A depth camera rides beside a robot's gripper and looks the way the fingers point. It needs a rigid support on the gripper's flat side.

- Gripper side: two M4 threads, 10 mm deep and 32 mm apart, in line with the fingers.
- Camera: it is mounted by a side face, square to the face with the lenses. This mounting face stands 50 to 60 mm off the gripper's side, so that the gripper stays at the edge of the picture. Two M4 screws, 12 mm apart on the same line and centred between the gripper's threads, reach 8 mm out of the mounting face.
- The camera weighs 190 g, its centre 17 mm beyond its mounting face.
- A socket in the gripper's side, 7 mm across, is centred 16 mm beside the screw line. Keep 4 mm free round it for the plug.
- The arm's mass counts against the payload: 120 g at most.
- One per robot, 4,000 robots a year.

A straight block does this job, so I saw it from 6061 flat bar, face it, drill it and paint it. It measures 44 × 16 mm and is 54 mm long.

The 16 mm width leaves 16 − 8 − 3.5 = 4.5 mm to the socket. The 44 mm height takes the gripper's screws, 32 mm apart, with 2 mm of metal outside their counterbores.

Those counterbores are 42 mm deep. Only 12 mm stays under the heads, so ordinary M4 × 20 screws reach 8 mm into the gripper, and the holes save mass as well. The camera's two threads, 10 mm deep, lie between them with 4 mm of metal to spare. The camera covers the counterbores, so the arm goes on first.

The camera's weight bends the joint with only 0.19 × 9.81 × 0.071 = 0.13 N m. The block weighs about 89 g.

CAD program (FreeCAD, mm):

```python
"""Camera arm. Stands on the gripper's side, with the camera on its top"""

import FreeCAD as App
import Part
from FreeCAD import Vector
from math import radians, tan

PITCH = {3: 0.5, 4: 0.7, 6: 1}
CLEARANCE = {3: 3.4, 4: 4.5, 6: 6.6}
COUNTERBORE = {3: 6, 4: 8, 6: 11}
ARM_LENGTH = 54
ARM_WIDTH = 16
ARM_HEIGHT = 44
ARM_SCREWS = 32
CAMERA_SCREWS = 12
ARM_GRIP = 12
FITTING_THREAD = 10


def drill_point(d):
    return d / 2 * tan(radians(20))


def tap_drill_depth(m, depth):
    return depth + 2 * PITCH[m]


def tapped(m, depth):
    """A blind tapped hole that goes down from the origin."""
    core, floor = m - PITCH[m], tap_drill_depth(m, depth)
    point = drill_point(core)
    thread = Part.makeCylinder(m / 2, depth, Vector(0, 0, -depth))
    drill = Part.makeCylinder(core / 2, floor, Vector(0, 0, -floor))
    tip = Part.makeCone(0, core / 2, point, Vector(0, 0, -floor - point))
    return thread.multiFuse([drill, tip]).removeSplitter()


arm = Part.makeBox(ARM_HEIGHT, ARM_WIDTH, ARM_LENGTH, Vector(-ARM_HEIGHT / 2, -ARM_WIDTH / 2, 0))
for x in (-ARM_SCREWS / 2, ARM_SCREWS / 2):
    arm = arm.cut(Part.makeCylinder(CLEARANCE[4] / 2, ARM_LENGTH + 2, Vector(x, 0, -1)))
    arm = arm.cut(Part.makeCylinder(COUNTERBORE[4] / 2, ARM_LENGTH - ARM_GRIP, Vector(x, 0, ARM_GRIP)))
for x in (-CAMERA_SCREWS / 2, CAMERA_SCREWS / 2):
    arm = arm.cut(tapped(4, FITTING_THREAD).translated(Vector(x, 0, ARM_LENGTH)))

result = arm.removeSplitter()
Part.show(result)
```
